The protective earth of a servo motor comes in through its power plug and has to reach the aluminium housing. We need the piece between them, 60,000 a year.

Origin: the housing's outer face, at the centre of the earth contact. The plug's contact takes a tab 2 wide along the shaft and 0.5 thick across it, and has room for it up to +6.3. The three phase tabs beside it end at +4.5; earth must make before them and break after them.

The housing offers a machined boss of 6 diameter with an M3 thread, its top at +2.4. The boss is 8.2 toward the flange and 4.35 across from the contact. Between the two, the plastic socket's floor is at +1.4 and the piece must not stand above it. The socket is moulded round the piece there, and holds the tab as the plug goes on and off.

The joint has to stay sound through vibration and heat of about 100 °C.

Earth has to lead, so the tab ends at +6.0: 1.5 mm above the phases and still 0.3 inside the contact's room.

From its foot, an arm 1.3 mm high runs toward the flange, between +0.1 and +1.4, so it stays level with the socket's floor. At its end a neck 3 mm wide rises and bends over by 90° into an eye, which lies flat on the boss at +2.4. The eye is 6 mm across, like the boss, with a 3.2 hole for the M3 screw. Metal is clamped on metal, so the earth path does not depend on plastic keeping its pressure.

One strip of 0.5 mm brass does it all: pierced and blanked, bent once, then tumbled and tinned. The bend's inner radius equals the thickness, which brass takes without cracking. The tab's tip is tapered to enter the contact.

The model, in OpenSCAD:

```openscad
// Earth blade. Its neck is bent over into an eye, which is screwed down on the housing's boss.
//
// X runs along the shaft, away from the flange, and Y up from the housing's outer face.
// Z = 0 is the tab's face toward the boss, 0.25 from the contact's centre.

$fn = 96;
eps = 0.01;

PUNCH_R = 0.25;
BLADE_X = 4.6;
BLADE_PITCH = 3.7;
BLADE_W = 2;
BLADE_T = 0.5;
BLADE_TOP = 4.5;
BLADE_POINT = [0.4, 0.6];
BLADES_Y = [for (k = [1.5, 0.5, -0.5, -1.5]) BLADE_PITCH * k];  // U, V, W, earth

// earth makes first and breaks last
EARTH_TOP = BLADE_TOP + 1.5;
EARTH_ARM_Z = [0.1, 1.4];
EARTH_NECK = 3;

// its screw's head also bars a plug that is turned round
EARTH_AT = [-3.6, -1.2];
EARTH_BOSS_D = 6;
EARTH_BOSS_H = 2.4;
EARTH_HOLE = 3.2;

// from the blade to its screw
EARTH_X = EARTH_AT[0] - BLADE_X;
EARTH_REACH = EARTH_AT[1] - BLADES_Y[3] - BLADE_T / 2;
EARTH_BEND_Z = EARTH_BOSS_H - BLADE_T;

// The corners of a blade's end, anticlockwise.
function pointed(x, end) =
    let (side = end > 0 ? 1 : -1, half = BLADE_W / 2, across = BLADE_POINT[0], along = BLADE_POINT[1])
    [for (p = [[half, along], [half - across, 0], [across - half, 0], [-half, along]])
        [x + side * p[0], end - side * p[1]]];

// The earth blade and its arm, up to the neck.
function earth_blade_points() =
    let (half = BLADE_W / 2, low = EARTH_ARM_Z[0], high = EARTH_ARM_Z[1])
    concat(
        [[EARTH_X - EARTH_NECK / 2, low], [half, low]],
        pointed(0, EARTH_TOP),
        [[-half, high], [EARTH_X + EARTH_NECK / 2, high]]
    );

// Rounds the outer and the inner corners.
module rounded(r) {
    offset(r = r) offset(delta = -r)
        offset(r = -r) offset(delta = r)
            children();
}

// The neck is rounded overlong, then cut square at the bend.
module flat() {
    spare = 2 * PUNCH_R;
    difference() {
        rounded(PUNCH_R)
            polygon(concat(
                earth_blade_points(),
                [for (side = [1, -1]) [EARTH_X + side * EARTH_NECK / 2, EARTH_BEND_Z + spare]]
            ));
        translate([EARTH_X - EARTH_NECK / 2 - eps, EARTH_BEND_Z])
            square([EARTH_NECK + 2 * eps, spare + eps]);
    }
}

// The bend from the side, about its axis, with ends that reach into the neck and the eye.
module bend() {
    step = 360 / $fn;
    polygon(concat(
        [[-eps, BLADE_T], [-eps, 2 * BLADE_T]],
        [for (a = [0 : step : 90]) 2 * BLADE_T * [sin(a), cos(a)]],
        [[2 * BLADE_T, -eps], [BLADE_T, -eps]],
        [for (a = [0 : step : 90]) BLADE_T * [cos(a), sin(a)]]
    ));
}

module eye() {
    difference() {
        union() {
            circle(d = EARTH_BOSS_D);
            translate([-EARTH_NECK / 2, 0])
                square([EARTH_NECK, EARTH_REACH - BLADE_T]);
        }
        circle(d = EARTH_HOLE);
    }
}

module blade() {
    linear_extrude(BLADE_T)
        flat();
    translate([EARTH_X - EARTH_NECK / 2, EARTH_BEND_Z, -BLADE_T])
        rotate([90, 0, 90])
            linear_extrude(EARTH_NECK)
                bend();
    translate([EARTH_X, EARTH_BOSS_H + BLADE_T, -EARTH_REACH])
        rotate([90, 0, 0])
            linear_extrude(BLADE_T)
                eye();
}

union() {
    blade();
}
```
